- One of two uprights in a robot's gripper frame. It ties the level rails together, and users must be able to shift those rails up and down.
- Datum: the height of the robot's flange centre. The level rails are 40 mm square and cross at +280, +170, -170 and -325 mm.
- Brackets with 40 mm legs and M8 T-nuts for an 8 mm slot join the rails. The lowest rail has one above and one below it.
- Load: about 150 N sideways, 240 mm below the rail at -170, from a moulding swung at speed.
- Every kilogram here comes off the robot's payload.
- Factory air, some splashes.
- Yearly need: 600.

Rails that users can shift need a slot along the full length, and standard slotted profile has one on each side. So the part is 40 x 40 profile in 6063-T6, sawn square, with no holes to drill.

The length follows from what it holds. The lowest rail ends at -345 mm and its lower bracket needs 40 mm more, so the upright starts at -385. The top rail ends at +300, and 5 mm stand over. That makes 690 mm.

The load bends it with 150 x 0.24 = 36 N m. The section's modulus is about 7 cm³, which gives 5 MPa, so strength is no concern. With about 900 mm² of metal the rail weighs 1.7 kg. Keeping the 40 mm size lets the same brackets and nuts fit every joint.

CAD program (FreeCAD, mm):

```python
"""Upright rail, upright along z. Here z = 0 is the middle of its length, 40 mm below the flange centre."""

import FreeCAD as App
import Part
from FreeCAD import Vector

Z = Vector(0, 0, 1)
RAIL = 40
SLOT = 8.2
SLOT_LIP = 4.3
SLOT_DEPTH = 12.2
RAIL_CORE = 6.8
UPRIGHT_LENGTH = 690


def rail_outline():
    """Four slotted sides; each quarter runs from one corner to the next."""
    half, lip = RAIL / 2, RAIL / 2 - SLOT_LIP
    slot = [(half, SLOT / 2), (lip, SLOT / 2), (lip, 10), (lip - 2.5, 10), (half - SLOT_DEPTH, 4.6)]
    quarter = [(half, -half + 2), *[(x, -y) for x, y in slot], *slot[::-1], (half, half - 2)]
    return [App.Rotation(Z, 90 * k).multVec(Vector(x, y, 0)) for k in range(4) for x, y in quarter]


length = UPRIGHT_LENGTH

points = rail_outline()
profile = Part.Face(Part.makePolygon(points + points[:1]))
profile.translate(Z * (-length / 2))
rail = profile.extrude(Z * length)
rail = rail.cut(Part.makeCylinder(RAIL_CORE / 2, length, Vector(0, 0, -length / 2)))

result = rail
Part.show(result)
```
